- In a fog chamber, turns the incoming air down onto the liquid, and keeps splashes out of the fan. Datum: the fan's axis, at the inner face of the chamber's 4 mm plastic wall.
- The fan outside is held by four M4 screws on a 71.5 mm square. They come through the wall and need threads inside.
- The wall's air port is the part of a 76 mm circle that lies more than 4 mm above the axis.
- The liquid stands 60 mm below the axis.
- Room: 46 mm up to the chamber's roof, 56 mm to one side, and to the other a feed hole 70 mm away. It goes in through a mouth 124 × 184 mm in the roof.
- Constant disinfectant fog. 200 a year.

The fan's screws need threads behind a soft plastic wall, so the baffle doubles as their nut plate. Its back lies flat on the wall and carries four M4 clinch nuts in 5.4 mm holes, which spreads the clamping force. It is 86 mm wide to take in all four.

From that back, a roof reaches out 45 mm above the axis, 1 mm under the chamber's own. An apron 55 mm long then slopes down at 65 degrees and ends about 6 mm below the axis. It screens the port from ahead, and turns the air down, some 54 mm above the surface. Its two sides are open, though, about 17 cm² each against 40 cm² below, so part of the air leaves there. Splashes that jump more than 64 mm can still reach the port from below or through the sides, which is to be tested.

The port is cut from a 74 mm circle with the same sill, 4 mm above the axis. The part is 2 mm stainless 316, which stands the fog uncoated: laser cut, bent twice and only then drilled for the nuts. The upper holes end 2.5 mm from the bend, and bending would pull them out of round.

CAD program (build123d, mm):

```python
"""Baffle. Lies inside the chamber's back wall about the fan's axis, and turns the air down onto the liquid."""

import math
from build123d import *

CORNERS = [(1, 1), (1, -1), (-1, 1), (-1, -1)]


def sin(degrees):
    return math.sin(math.radians(degrees))


def cos(degrees):
    return math.cos(math.radians(degrees))


def square(x, y, about=(0, 0)):
    """Four points, x and y to each side of a centre."""
    return [(about[0] + i * x, about[1] + j * y) for i, j in CORNERS]


CUT_R = 6
SHEET_T = 2
CLINCH_HOLE = 5.4  # for M4 clinch nuts
FAN_BORE = 76
FAN_SCREWS = 35.75
FAN_SILL = 4
BAFFLE_W, BAFFLE_TOP, BAFFLE_FOOT, BAFFLE_ROOF, BAFFLE_APRON, BAFFLE_ANGLE = 86, 45, 43, 26, 55, 65


def folded(points, thickness, radius):
    """The section of a bent sheet whose middle follows the points."""
    with BuildSketch() as section:
        with BuildLine():
            FilletPolyline(*points, radius=radius + thickness / 2)
        trace(line_width=thickness)
    return section.sketch


FAN_HOLES = square(FAN_SCREWS, FAN_SCREWS)


def air_port(bore=FAN_BORE):
    """What lies above the sill of a circle about the fan's axis."""
    with BuildSketch() as port:
        Circle(bore / 2)
        with Locations((0, FAN_SILL)):
            Rectangle(2 * bore, bore, align=(Align.CENTER, Align.MIN), mode=Mode.INTERSECT)
        fillet(port.vertices().group_by(Axis.Y)[0], CUT_R)
    return port.sketch


roof = BAFFLE_TOP - SHEET_T / 2
tip = (BAFFLE_ROOF + BAFFLE_APRON * cos(BAFFLE_ANGLE), roof - BAFFLE_APRON * sin(BAFFLE_ANGLE))
with BuildPart() as baffle:
    with BuildSketch(Plane.XZ):
        add(folded([(SHEET_T / 2, -BAFFLE_FOOT), (SHEET_T / 2, roof), (BAFFLE_ROOF, roof), tip], SHEET_T, SHEET_T))
    extrude(amount=BAFFLE_W / 2, both=True)
    with BuildSketch(Plane.YZ):
        add(air_port(FAN_BORE - 2))
        with Locations(*FAN_HOLES):
            Circle(CLINCH_HOLE / 2)
    extrude(amount=SHEET_T, mode=Mode.SUBTRACT)

result = baffle.part
```
